The rear cap of a 32 mm bore ear syringe guides the piston rod, stops the piston and carries two finger rings. The datum is its seat on the barrel's band, which has an M37 x 1 male thread reaching 7 mm ahead. A 6.35 mm rod slides on the axis. Behind the datum, the rod's 12 mm foot must stop at 20.2 mm and the piston's 10 mm hub at 5 mm. The rings are 27.5 mm outside and 7.5 mm wide, with a 6 mm crown radius; their centres lie 20.7 mm to either side and 16.5 mm behind the datum, and each carries 50 N along the axis. The piston draws back 85 mm in 2.5 s, and the air behind it must not hold it. Wet hands unscrew the cap. Diameter is limited to 50 mm; 1,200 a year.

Free-cutting brass bar is turned with the thread and guide in one chucking, so that the rod runs true to the barrel. A 2 mm relief ends the thread before the seat.

The 16 mm neck ends at 20.2 mm as the push stop. It is reamed 6.5 mm over 15.2 mm of length, for 0.15 mm of clearance. A hollow 5 mm deep inside forms the pull stop.

Each ring lies in a milled seat along both neck and cone, with a 0.05 mm gap for silver braze. That gives far more joint than a touch on the neck alone.

A 1.5 mm vent leaves through the cone between the rings. At 27 mL/s the air moves at about 15 m/s, which costs the piston only some 0.3 N.

The 45 mm rim has a straight knurl for grip. Turned lines dress the face and skirt.

The part in FreeCAD (millimetres):

```python
"""Cap."""

import math

import FreeCAD as App
import Part
from FreeCAD import Vector

solder_gap = 0.05
band_d = 37
rim_d, rim_from, rim_to, rim_edge = 45, -0.8, 1.6, 0.3
skirt_d, skirt_l, skirt_round = 40, 8, 1
skirt_cove = 1.8
skirt_line_z, line_w, line_depth = -5, 0.5, 0.25
face_lines = (43, 39.4, 37)  # diameters of the V lines on the face
cone_d, cone_h, cone_cove = 36, 10.6, 35
neck_d, neck_h, neck_ledge, neck_round = 16, 20.2, 0.3, 1
guide_d = 6.5
hollow_d, hollow_floor_d, hollow_h = 32, 14, 5
vent_d, vent_r, vent_z, vent_angle = 1.5, 13, 5.5, 45  # airs and drains the room behind the piston
band_relief_d, band_relief_w = 37.4, 2
knurl_depth = 0.15
rim_teeth = 280
finger_d = 27.5
finger_crown = 6
finger_x, finger_z = 20.7, 16.5  # each lies in a seat that runs along neck and cone

origin = Vector(0, 0, 0)
z_axis = Vector(0, 0, 1)


def lines(*points):
    """The edges of a polyline through (x, z) points."""
    return Part.makePolygon([Vector(x, 0, z) for x, z in points]).Edges


def arc(start, end, radius):
    """An arc between (x, z) points, bulging left of its path, or right if radius < 0."""
    a = Vector(start[0], 0, start[1])
    b = Vector(end[0], 0, end[1])
    chord = b - a
    sag = abs(radius) - math.sqrt(radius**2 - (chord.Length / 2) ** 2)
    left = Vector(-chord.z, 0, chord.x).normalize()
    middle = (a + b) * 0.5 + left * math.copysign(sag, radius)
    return [Part.Arc(a, middle, b).toShape()]


def knurl(d, teeth, z0, z1):
    """The grooves of a straight knurl."""
    r = d / 2
    outline = Part.makePolygon([
        Vector(r + knurl_depth, 0, z0),
        Vector(r, knurl_depth, z0),
        Vector(r - knurl_depth, 0, z0),
        Vector(r, -knurl_depth, z0),
        Vector(r + knurl_depth, 0, z0),
    ])
    groove = Part.Face(outline).extrude(Vector(0, 0, z1 - z0))
    return [groove.rotated(origin, z_axis, (i + 0.5) * 360 / teeth) for i in range(teeth)]


def turned_cap():
    neck_foot = (neck_d / 2 + neck_ledge, cone_h)
    neck_side = (neck_d / 2, neck_h - neck_round)
    neck_top = (neck_d / 2 - neck_round, neck_h)
    skirt_end = (skirt_d / 2 - skirt_round, -skirt_l)
    skirt_side = (skirt_d / 2, -skirt_l + skirt_round)
    cove_skirt = (skirt_d / 2, rim_from - skirt_cove)
    cove_rim = (skirt_d / 2 + skirt_cove, rim_from)
    cone_foot = (cone_d / 2, rim_to)

    edges = lines(neck_foot, (neck_d / 2, cone_h), neck_side)
    edges += arc(neck_side, neck_top, -neck_round)
    edges += lines(
        neck_top,
        (guide_d / 2, neck_h),
        (guide_d / 2, hollow_h),
        (hollow_floor_d / 2, hollow_h),
        (hollow_d / 2, 0),
        (band_relief_d / 2, 0),
        (band_relief_d / 2, -band_relief_w),
        (band_d / 2, -band_relief_w),
        (band_d / 2, -skirt_l),
        skirt_end,
    )
    edges += arc(skirt_end, skirt_side, -skirt_round)
    edges += lines(skirt_side, cove_skirt)
    edges += arc(cove_skirt, cove_rim, skirt_cove)
    edges += lines(
        cove_rim,
        (rim_d / 2 - rim_edge, rim_from),
        (rim_d / 2, rim_from + rim_edge),
        (rim_d / 2, rim_to - rim_edge),
        (rim_d / 2 - rim_edge, rim_to),
        cone_foot,
    )
    edges += arc(cone_foot, neck_foot, cone_cove)
    return Part.Face(Part.Wire(edges)).revolve(origin, z_axis, 360)


line_base = Vector(0, 0, skirt_line_z - line_w / 2)
skirt_line = Part.makeCylinder(skirt_d / 2 + line_depth, line_w, line_base).cut(
    Part.makeCylinder(skirt_d / 2 - line_depth, line_w, line_base)
)
v_lines = []
for d in face_lines:
    outline = lines(
        (d / 2 + line_depth, rim_to),
        (d / 2, rim_to + line_depth),
        (d / 2 - line_depth, rim_to),
        (d / 2, rim_to - line_depth),
        (d / 2 + line_depth, rim_to),
    )
    v_lines.append(Part.Face(Part.Wire(outline)).revolve(origin, z_axis, 360))

cap = turned_cap().cut(skirt_line).cut(v_lines)
cap = cap.cut(knurl(rim_d, rim_teeth, rim_from, rim_to))

for x in (-finger_x, finger_x):  # ring seats
    seat = Part.makeTorus(
        finger_d / 2 + solder_gap - finger_crown,
        finger_crown,
        Vector(x, 0, finger_z),
        Vector(0, 1, 0),
    )
    cap = cap.cut(seat)

angle = math.radians(vent_angle)
vent_dir = Vector(0, -math.sin(angle), math.cos(angle))
vent = Part.makeCylinder(
    vent_d / 2,
    hollow_d,
    Vector(0, -vent_r, vent_z) - vent_dir * (hollow_d / 2),
    vent_dir,
)

result = cap.cut(vent).removeSplitter()
Part.show(result)
```
